Upright of a door frame, on the hinge side, between a doorway and a sheet-metal cabinet. Datum: x from the doorway's middle, y inward from the frame's outer face, z from the cabin's underside.

- Doorway face x = −360, cabinet face x = −395. It stands on the tread at z = 51.2 and ends under the roof at 2,015.
- In y it backs a 40 mm leaf, a seal squeezed to 5 mm and a 15 mm stop tube.
- Three hinges, each with three M4 screws. At z = 190, 1,338, 1,718 and again 34 mm higher they are at y = 11; midway between, at y = 19. A tapped bar, 20 × 4 mm, goes behind them.
- M5 screws come from inside the cabinet at y = 30, z = 400, 900, 1,520 and 1,900, into nut plates cut to suit this part.
- The leaf weighs about 35 kg, its middle 358 mm from the hinge line.
- 400 a year, painted.

The door's weight turns the frame with 35 × 9.81 × 0.358 = 123 N·m. Over the 1,528 mm between the outer hinges that is only 80 N of pull, so thin sheet is enough if the screws have a bar behind them.

I fold a channel from 1.5 mm DC01, laser cut and powder coated after welding. Its web is the doorway face. It opens toward the cabinet, so the hinge bar and nut plates can be welded inside, and the cabinet's wall then closes it.

The web is 60 mm wide: leaf 40, seal 5 and stop 15. The 35 mm flanges fill the space to the cabinet. Bends have a 3 mm inside radius. The only holes are nine of 4.5 mm for the hinge screws. The length is 1,963.8 mm, tread to roof.

CAD program (build123d, mm):

```python
"""Hinge jamb."""

from build123d import *

UP = (0, 0, 0)
RIGHT = (0, 90, 0)
WIDTH = 1240
BASE_H = 50
WALL = 225  # thickness of a side cabinet
PASSAGE = WIDTH - 2 * WALL
CEILING_Z = 2015
SHEET = 1.2  # skins, base, tread and filter seats
STOUT = 1.5  # door frames, fan cheeks and bearers
LONG_RADIUS = 3  # inside the bends that the long brake makes
CLEAR = {3: 3.4, 4: 4.5, 5: 5.5, 6: 6.6, 8: 9, 10: 11, 16: 17.5}  # ISO 273 medium
FLOOR_Z = BASE_H + SHEET
FRAME_W, FRAME_D = 35, 60
DOORWAY = PASSAGE - 2 * FRAME_W
EDGE_Y = 15
HINGE_Z = (234, 1382, 1762)
HINGE_T = 3
HINGE_SCREWS = ((-4, 10), (4, 27), (-4, 44))  # off the line of fittings, and from the hinge's joint


def spots(points, way=UP):
    return [Location(point, way) for point in points]


JAMB_HINGE_SCREWS = spots(((-DOORWAY / 2 + HINGE_T, EDGE_Y + off, z - up) for z in HINGE_Z for off, up in HINGE_SCREWS), RIGHT)


def folded(points, t):
    """A folded sheet seen end on. The points run along one face with the metal on their left; a third number is an inside radius other than t."""
    face = [Vector(point[0], point[1]) for point in points]
    ways = [(b - a).normalized() for a, b in zip(face, face[1:])]
    lefts = [Vector(-way.Y, way.X) for way in ways]
    mitres = [lefts[0], *((a + b) / (1 + a.dot(b)) for a, b in zip(lefts, lefts[1:])), lefts[-1]]
    other = [point + mitre * t for point, mitre in zip(face, mitres)]
    radii = [point[2] if len(point) > 2 else t for point in points[1:-1]]
    turns_left = [a.cross(b).Z > 0 for a, b in zip(ways, ways[1:])]
    with BuildSketch(mode=Mode.PRIVATE) as sketch:
        with BuildLine():
            FilletPolyline(*face, radius=[r + t if left else r for r, left in zip(radii, turns_left)])
            FilletPolyline(*other, radius=[r if left else r + t for r, left in zip(radii, turns_left)])
            Line(face[0], other[0])
            Line(face[-1], other[-1])
        make_face()
    return sketch.sketch


def channel(width, legs, t, radius=None):
    """A U with its back on the x axis."""
    return folded([(-width / 2, legs), (-width / 2, 0, radius or t), (width / 2, 0, radius or t), (width / 2, legs)], t)


def layer(sketch, low, high, mode=Mode.ADD):
    """Extrudes a sketch from one height to another."""
    extrude(Plane.XY.offset(low) * sketch, high - low, dir=(0, 0, 1), mode=mode)


def pierce(places, diameter, reach=5):
    """Holes through what lies within reach of each place, along its z."""
    with Locations(*places):
        Cylinder(diameter / 2, 2 * reach, mode=Mode.SUBTRACT)


def jamb(side):
    """A channel that opens toward the cabinet on that side."""
    with BuildPart(mode=Mode.PRIVATE) as post:
        layer(Location((side * DOORWAY / 2, FRAME_D / 2, 0), (0, 0, -90 * side)) * channel(FRAME_D, FRAME_W, STOUT, LONG_RADIUS), FLOOR_Z, CEILING_Z)
    return post.part


with BuildPart() as post:
    add(jamb(-1))
    pierce(JAMB_HINGE_SCREWS, CLEAR[4])

result = post.part
```
